This part holds a planetary reducer upright in the deck of a track carriage, so that its pinion meshes with a rack under the deck. From the reducer's axis and the deck's top: the deck is 29 mm thick, with an opening 144 mm wide and 152 mm long across the track, its middle 4 mm away from the rack, and M12 threads at ±88 mm along and ±48 mm across. The reducer has a 120 mm round face, a 90 mm pilot 10 mm long, and eight M8 threads on a 108 mm circle. Its 30 mm wide pinion is centred 58 mm below that face; the rack lies 54 to 83 mm below the deck's top. The mesh must close by 1 mm, and open beyond the teeth's 6 mm engagement. Tooth force reaches 8.5 kN. One per track, 100 a year.

The reducer's face has to sit below the deck's top, or the pinion would miss part of the rack. A seat 9 mm down puts the pinion 52 to 82 mm below the deck's top, so 28 mm of its width meets the rack.

That makes a cup: a 220 x 150 x 16 mm flange on the deck, and a 140 mm boss that drops 25 mm into the opening. Under the seat 16 mm of steel remain for the M8 screws, which come from below. The pocket is 122 mm wide for the 120 mm face, since the 90 mm bore does the centring.

Four slots, 13.5 mm wide and 21.5 mm long, run across the track. They are offset, so the cup moves 1 mm toward the rack and 7 mm back. That clears the 6 mm engagement, and the drive can be lifted out.

At 100 a year it is milled from 50 mm S235 plate. The flange's underside, which stands on the deck, is finished first. The cup then rests on it while seat and bore are cut in one set-up, with the seat parallel to the underside within 0.02 mm. Over the 120 mm face that tilts the 30 mm wide pinion by 0.005 mm at most, which keeps it square to the rack.

CAD program (CadQuery, mm):

```python
"""Drive cup. Seats the reducer below the deck's top, and slides in its slots to set the mesh or to leave it."""

import cadquery as cq

CLEAR = {4: 4.5, 6: 6.6, 8: 9, 10: 11, 12: 13.5, 16: 17.5}
LEAD_IN = 1
CUP_L, CUP_W, CUP_T, CUP_R = 220, 150, 16, 12
CUP_BOSS, CUP_DROP, CUP_POCKET, CUP_SINK = 140, 25, 122, 9
PILOT_D, REDUCER_PCD = 90, 108  # output face of a size 120 planetary reducer
CUP_SCREWS, MESH_TRAVEL = [(i * 88, j * 48) for i in (-1, 1) for j in (-1, 1)], 8
CUP_SLOTS = [(x, y + 1 - MESH_TRAVEL / 2) for x, y in CUP_SCREWS]  # the rack lies toward -Y: the cup moves 1 toward it to set the mesh, 7 back to clear the teeth

cup = (
    cq.Workplane("XY")
    .rect(CUP_L, CUP_W)
    .extrude(CUP_T)
    .edges("|Z")
    .fillet(CUP_R)
    .faces("<Z")
    .workplane(origin=(0, 0, 0))
    .circle(CUP_BOSS / 2)
    .extrude(CUP_DROP)
    .faces(">Z")
    .workplane(origin=(0, 0, 0))
    .cboreHole(PILOT_D, CUP_POCKET, CUP_T + CUP_SINK)
)

# lead-in at the pilot's mouth, on the pocket's floor
cup = (
    cup.faces(cq.selectors.NearestToPointSelector((0, 0, -CUP_SINK)))
    .edges(cq.selectors.RadiusNthSelector(0))
    .chamfer(LEAD_IN)
)

result = (
    cup.faces(">Z")
    .workplane(origin=(0, 0, 0))
    .polarArray(REDUCER_PCD / 2, 22.5, 360, 8)
    .hole(CLEAR[8])
    .faces(">Z")
    .workplane(origin=(0, 0, 0))
    .pushPoints(CUP_SLOTS)
    .slot2D(CLEAR[12] + MESH_TRAVEL, CLEAR[12], 90)
    .cutThruAll()
)
```
